- Carries a pulsing rubber tube inside a pool cleaner's body and closes the chamber round the tube's inlet. It goes in from below and comes out by hand, without tools.
- Datum: a step in the body's bore, facing down. Below it the bore is 60 mm, widening 0.55 degrees a side; above it, 57.8 mm.
- Two opposite wedges under the step stand in by 1 mm. They are 14 mm wide at the step and 2 mm wide 6.5 mm below.
- At 90 degrees to them, two windows, 13 mm wide and 5.5 mm high, have their lower edge 57.5 mm below the step. The wall ends at 61.5 mm.
- Rubber tube: neck 35 mm, with three sealing ribs of 37.4 mm; flange 44 mm, its upper face 12 mm below the step; 39.6 mm across its folds.
- A pipe above has two ears in line with the wedges, 2.4 mm thick and 54.4 mm across, undersides 130 mm above the step. Hold them against dropping and turning.
- Suction 0.8 bar; chlorine.
- 50,000 a year.

Suction pushes the plate up with 0.08 x π x 30² = 226 N, so the step carries the load and the clips only keep the plate from dropping out. That allows soft clips, and acetal suits them: the copolymer, since chlorine attacks the homopolymer sooner. It is injection moulded.

Each clip is 3.5 mm thick and about 49 mm long, with a 1.5 mm barb. Freeing it takes 3 x 2,700 x 45 x 1.5/49³ = 4.6 N at the barb and strains the root by 0.3%. Tails reach 12 mm past the barbs, below the wall, for the fingers.

The mouth is 36 mm across and 12 mm long, and squeezes the rubber's ribs by 0.7 mm a side. Notches in the rim take the wedges, which turn the plate into line.

Two struts rise outside the rubber, 44.4 mm apart at their roots. Their forks have slots 2.9 mm wide and 6 mm deep with flared mouths, and hold the ears. The struts thin from 4 to 1.3 mm, for draft over their length.

CAD program (FreeCAD, mm):

```python
"""Inlet plate. The frame for the diaphragm (the rubber tube) and the inner pipe above it, which closes the chamber round the diaphragm's inlet.
Two clips hold it in the body's windows, and reach past them for the fingers. Z points up from the plate's underside, 8 mm below the step;
stations (_AT) count up the bore from 41 mm below the step"""

import math
import FreeCAD as App
import Part
from FreeCAD import Vector

DRAFT = 1                   # on faces that a mould half leaves
CORE_DRAFT = 0.55           # on long cores
PLAY = 0.25                 # a side, on running fits
SNUG = 0.1                  # a side, on locating fits
LEAD_IN = 0.6
BREAK = 0.3                 # lead-in on thin walls
SINK = 1                    # how far a feature reaches into the wall that it stands on
BODY_R = 32.3
BODY_WALL = 3.4
SEAT_AT, SEAT_R = 41, 30                                    # step for the inlet plate
WINDOW_AT = -16.5
KEY_W, KEY_NOSE, KEY_L = 14, 2, 6.5                         # wedges under the seat turn the clips into line from 11 degrees aside
PLATE_H, PLATE_T, MOUTH_R, MOUTH_L = 8, 2.4, 18, 12
CLIP_W, CLIP_T, BARB, BARB_LAND, BARB_L, FINGER_L = 12, 3.5, 1.5, 1, 4, 12      # about 4 N on each tail frees the plate
STRUT_R, STRUT_T, STRUT_W, FORK_L, FORK_FLARE = 22.2, 4, 22, 6, 3       # at the struts' roots; their forks take the inner pipe's ears
DIAPHRAGM_AT = 25
INLET_FLANGE_T = 4
EAR_AT = 171
EAR_T = 2.4
PLATE_AT = SEAT_AT - PLATE_H
MOUTH_FROM = DIAPHRAGM_AT + INLET_FLANGE_T - PLATE_AT
BARB_Z = WINDOW_AT + PLAY - PLATE_AT


def lean(length, angle=DRAFT):
    return length * math.tan(math.radians(angle))


def both_sides(corners):
    return [*corners, *((x, -y) for x, y in reversed(corners) if y)]


def outline(points, plane="XZ"):
    """A closed polygon on XZ or YZ"""
    corners = [Vector(a, 0, z) if plane == "XZ" else Vector(0, a, z) for a, z in points]
    return Part.Face(Part.makePolygon([*corners, corners[0]]))


def ring(points, plane="XZ"):
    """A round piece from its half section (radius, height); its seam lies on the plane, and belongs clear of the faces that are kept."""
    return outline(points, plane).revolve(Vector(0, 0, 0), Vector(0, 0, 1), 360)


def extrude_both(face, reach):
    return face.translated(reach * -1).extrude(reach * 2)


def body_radius(at):
    return BODY_R - lean(at - SEAT_AT, CORE_DRAFT)


def seat_radius(at):
    return SEAT_R + lean(SEAT_AT - at, CORE_DRAFT)


def chamber_radius(at):
    return body_radius(at) - BODY_WALL


def keys(play=0):
    """Two wedges under the seat; with play, their notches in the inlet plate"""
    nose, face = SEAT_AT - KEY_L - 2 * play, chamber_radius(SEAT_AT) + SNUG - play
    wedges = ring([(face + lean(KEY_L, CORE_DRAFT), nose), (SEAT_R + SINK, nose), (SEAT_R + SINK, SEAT_AT), (face, SEAT_AT)], "YZ")
    side = both_sides([(nose, KEY_NOSE / 2), (SEAT_AT, KEY_W / 2 + 2 * play)])
    return wedges.common(extrude_both(outline([(y, z) for z, y in side], "YZ"), Vector(BODY_R, 0, 0)))


def clip_side(down_to):
    """A clip seen from the side, from the plate down to a height."""
    return [(x, z) for z, x in both_sides([(z, CLIP_W / 2 + lean(z - BARB_Z, CORE_DRAFT)) for z in (down_to, 0)])]


def plate_radius(z):
    return seat_radius(PLATE_AT + z) - SNUG


def struts():
    """They hold the inner pipe at the diaphragm's length, and keep it from twisting the rubber."""
    floor = EAR_AT - PLATE_AT
    top, slot = floor + FORK_L, EAR_T / 2 + PLAY
    thin = lean(top - PLATE_T, CORE_DRAFT)
    half = [(PLATE_T, STRUT_W / 2), (top, STRUT_W / 2 - thin), (top, slot + FORK_FLARE), (top - FORK_FLARE, slot + SNUG), (floor, slot)]
    pair = ring([(STRUT_R, PLATE_T), (STRUT_R + STRUT_T, PLATE_T), (STRUT_R + STRUT_T - thin, top), (STRUT_R + thin, top)], "YZ")
    return pair.common(extrude_both(outline([(y, z) for z, y in both_sides(half)], "YZ"), Vector(SEAT_R, 0, 0)))


mouth_to, boss, rim, foot = MOUTH_FROM + MOUTH_L, MOUTH_R + PLATE_T, plate_radius(PLATE_H), plate_radius(BARB_Z)
taper, end = lean(MOUTH_L), BARB_Z - FINGER_L
plate = ring([(MOUTH_R + SINK, MOUTH_FROM), (boss - taper, MOUTH_FROM), (boss, 0), (plate_radius(0), 0),
              (rim, PLATE_H - LEAD_IN), (rim - BREAK, PLATE_H), (SEAT_R - PLATE_T, PLATE_H), (SEAT_R - PLATE_T - taper, PLATE_T),
              (boss, PLATE_T), (boss - taper, mouth_to), (MOUTH_R - taper / 2, mouth_to), (MOUTH_R + taper / 2, MOUTH_FROM + 2 * SINK)])
plate = plate.cut(keys(SNUG).translated(Vector(0, 0, -PLATE_AT)))
clips = ring([(plate_radius(0), 0), (plate_radius(BARB_Z + BARB_L), BARB_Z + BARB_L), (foot + BARB, BARB_Z + BARB_LAND),
              (foot + BARB, BARB_Z), (foot, BARB_Z), (foot - lean(FINGER_L), end), (foot - CLIP_T + lean(FINGER_L), end),
              (foot - CLIP_T, BARB_Z), (foot - CLIP_T + lean(BARB_Z, CORE_DRAFT), 0)])
clips = clips.common(extrude_both(outline(clip_side(end)), Vector(0, 2 * SEAT_R, 0)))

result = plate.multiFuse([clips, struts()]).removeSplitter()
Part.show(result)
```
